- Carries the hand-cranked racking screw of a withdrawable 12 kV circuit breaker in its steel crossbeam, and takes the screw's thrust both ways.
- Datum: the screw's axis on the beam's front face. The beam's wall is 3 mm thick. It has a 24.3 mm hole on the axis and 6.6 mm holes 26 mm to either side, behind which stand steel rods with M6 threads in their ends.
- The screw's steel journal is 15.92 mm. Its inner collar, 24 mm across with a 0.5 mm chamfer at its end, ends 3.1 mm behind the datum; its outer collar, 26 mm across, begins 12.3 mm in front.
- Thrust: 1.5 kN in use. A crank forced with 25 N m gives 2π × 25 / 0.010 m lead × 41% efficiency = 6.4 kN.
- Two ribs, 40 mm apart, limit the height.
- Dusty room, up to 40 °C, some condensation.
- 1500 a year.

The screw turns slowly and by hand, so a plain bearing will do: bronze CuSn12, milled, running against steel.

- **Spigot:** 24 mm across and 3 mm long, it centres the bearing in the beam and ends flush with the wall's back. The inner collar therefore runs on bronze, with 0.1 mm of play.
- **Body:** 12 mm thick, which leaves 0.3 mm to the outer collar. With the spigot, the 16 mm bore is 15 mm long.
- **Thrust face:** the inner collar touches a ring of 23/16 mm, or 214 mm². A forced crank gives 6400 / 214 = 30 MPa there.
- **Hub:** 34 mm across, so it backs the whole outer collar and still fits between the ribs.
- **Ears:** 9 mm in radius, with 6.6 mm holes at ±26 mm. M6 screws pass through them into the rods. Racking inward pulls the bearing off the beam, and these screws hold it.

The part in OpenSCAD (millimetres):

```openscad
// Screw bearing.

$fn = 96;

BEAM_T = 3;
GUIDE_ROD_Y = 26;
THRUST_D = 24;
SCREW_BEARING_T = 12;
SCREW_JOURNAL_D = 16;
eps = 0.01;

// A sketch of arms, each the band round two circles [u, v, radius].
module lever(arms) {
    for (arm = arms)
        hull()
            for (c = arm)
                translate([c[0], c[1]]) circle(r = c[2]);
}

difference() {
    union() {
        linear_extrude(SCREW_BEARING_T)
            lever([for (s = [-1, 1]) [[0, 0, 17], [s * GUIDE_ROD_Y, 0, 9]]]);
        translate([0, 0, -BEAM_T])
            cylinder(d = THRUST_D, h = BEAM_T + eps);
    }
    translate([0, 0, -BEAM_T - eps])
        cylinder(d = SCREW_JOURNAL_D, h = BEAM_T + SCREW_BEARING_T + 2 * eps);
    for (s = [-1, 1])
        translate([s * GUIDE_ROD_Y, 0, -eps])
            cylinder(r = 3.3, h = SCREW_BEARING_T + 2 * eps);
}
```
